- Two of these, one above and one below, form the body frame of a giant moth and hold its two upright wing hinges.
- Datum: the front face of the frame's back plate, on the centre line. All distances run forward or sideways from it.
- Back plate: 120 mm wide. Side cheeks: outer faces at 60 mm each side, 88 mm long.
- Hinge axes: 146 mm forward, 65 mm to each side. Each bearing has two M8 bolts, 35.5 mm before and behind its axis.
- The wing roots swing up to 30 degrees forward. At the upper plate they start about 36 mm from the axis, measured along the wing, and lie about 26 mm in front of it.
- A cover is held by an M5 screw 200 mm forward. Under the lower plate, a closed 20 mm tube around that point has to breathe.
- Storm load: up to 1.8 kN fore and aft at each hinge; 350 N sideways from wing weight.
- Outdoors, in rain and frost. 40 a year.

One outline serves top and bottom. It is laser-cut from 5 mm S235 and welded to the back plate and cheeks.

The plate starts 120 mm wide, to match the back plate, and widens to 186 mm at the hinges, where the bearing bolts need metal around them. In front of the hinges its edges slant in to 136 mm, which keeps them clear of the wing roots at 30 degrees forward. All corners but the two at the back plate are rounded to 10 mm.

Storm load runs mostly in the plane of the plate. At its narrowest, beside the 56 mm hole in the middle, 64 × 5 mm carries 3.6 kN at 11 MPa. The load also bends the plate, because it acts at the bearings' middle, 8 mm off the plate's face and 10.5 mm off its mid-plane. Just ahead of the cheeks, 120 × 5 mm takes these 38 N m at 76 MPa, or 82 MPa with the pull; S235 yields at 235. The bearing bolts get 9 mm clearance holes.

The M5 hole is tapped after welding, so heat can't spoil it; 5 mm gives six turns. In the lower plate the same hole vents the closed tube, so no second pattern is needed.

The part in build123d (millimetres):

```python
"""Chassis plate. Forward is -Y; the front face of the back plate lies at y = -134."""

from build123d import *

CLEAR = {3: 3.4, 4: 4.5, 5: 5.5, 6: 6.6, 8: 9, 10: 11}
HINGE_X, HINGE_Y = 65, -280  # the two upright wing hinges
FLANGE_Y = -128
CHASSIS_T = 5
BACK_T = 6
CHASSIS_Y = FLANGE_Y - BACK_T
CHEST_Y = -345  # the frame's front; the plate ends 2 mm behind it
CHASSIS_OUTLINE = [(60, CHASSIS_Y), (60, -226), (80, -240), (93, -268), (93, -288), (68, CHEST_Y + 2)]
CHASSIS_HOLE_D, CHASSIS_HOLE_Y = 56, -175
UNIT_PITCH = 71
THORAX_SCREW_Y = -334
UNIT_SCREWS = [(side * HINGE_X, HINGE_Y + end * UNIT_PITCH / 2) for side in (1, -1) for end in (1, -1)]

with BuildPart() as plate:
    with BuildSketch() as outline:
        Polygon(*reversed(CHASSIS_OUTLINE), *[(-x, y) for x, y in CHASSIS_OUTLINE], align=None)
        fillet([v for v in outline.vertices() if v.Y < CHASSIS_Y - 1], 10)
        with Locations((0, CHASSIS_HOLE_Y)):
            Circle(CHASSIS_HOLE_D / 2, mode=Mode.SUBTRACT)
        with Locations(*UNIT_SCREWS):
            Circle(CLEAR[8] / 2, mode=Mode.SUBTRACT)
        with Locations((0, THORAX_SCREW_Y)):
            Circle(5 / 2, mode=Mode.SUBTRACT)  # M5 for the cover; in the lower plate it vents the closed tube
    extrude(amount=CHASSIS_T)

result = plate.part
```
